We need the long wall that closes one side of a drone's centre box against sand and spray. The box has two flat plates, each 3 mm thick, with 28 mm between them.

Take the middle of the box's long side as the datum. Both plates have through slots at 33 and 66 mm to either side of it. Each slot has a straight part 12.2 mm long, is 1.7 mm wide and has round ends. Nothing may stand out of the plates' outer faces. Blocks at the corners leave 93 mm to either side of the datum.

Screwed spacers carry the box's own loads. The wall only has to stand a hand's push of 50 N at mid-height. It sees salt water and up to 40 °C. We build 800 a year.

A flat wall with tabs needs no screws of its own: the two plates trap it. I rout it from 1.5 mm phenolic laminate, which doesn't corrode in salt water.

The wall is 184 mm long, which leaves 1 mm at each corner block, and 28 mm high between the plates. Four tabs on each long edge, 12 mm long, enter the slots. Across its thickness a tab has 0.1 mm of play a side. The tabs are 2.8 mm high, so they end 0.2 mm below the plates' outer faces.

A router can't cut a sharp inner corner. A relief of 1.6 mm radius beside each tab lets the wall's edge sit flat on the plate.

On its own, the wall doesn't keep sand and spray out: its 16 reliefs are openings 3.2 mm wide and 1.6 mm high, and 1 mm stays open at each end. The slots stay open round the tabs too, by 0.1 mm at each side and nearly 1 mm at each end. So once the box is screwed together, I fill them all with neutral-cure silicone, wiped flush with the plates' outer faces. Whoever takes a plate off later has to cut the silicone and fill the gaps anew.

Only the tabs hold the wall against a push, and the two inner ones on each edge stand 54 mm apart. Under 50 N at mid-height, midway between them, the wall's full 28 mm bends by 50 × 54 / 4 = 675 N mm. Its section modulus is 10.5 mm³, so the stress is 64 MPa, which the laminate bears: it breaks at about 100 MPa. The ends stand 20 mm past the outer tabs; a thumb there presses about 10 mm out, which asks less, 500 N mm.

The model, in build123d:

```python
"""Side wall. Silicone fills its reliefs, its end gaps and the plates' slots once the box is screwed together."""

from build123d import *

PLATE_T = 3
FRAME_GAP = 28
WALL_T = 1.5
SIDE_WALL_L = 184
TAB_L = 12
TAB_H = PLATE_T - 0.2
SIDE_TABS = (-66, -33, 33, 66)


def tabbed(length, height, tabs, middle=0):
    """A wall's outline, with tabs on both long edges and a relief for the cutter beside each tab."""
    with BuildSketch() as wall:
        with Locations((middle, 0)):
            Rectangle(length, height)
        with Locations(*[(x, 0) for x in tabs]):
            Rectangle(TAB_L, height + 2 * TAB_H)
            with GridLocations(TAB_L + 3.2, height, 2, 2):
                Circle(1.6, mode=Mode.SUBTRACT)
    return wall.sketch


with BuildPart() as wall:
    extrude(tabbed(SIDE_WALL_L, FRAME_GAP, SIDE_TABS), amount=WALL_T)

result = wall.part
```
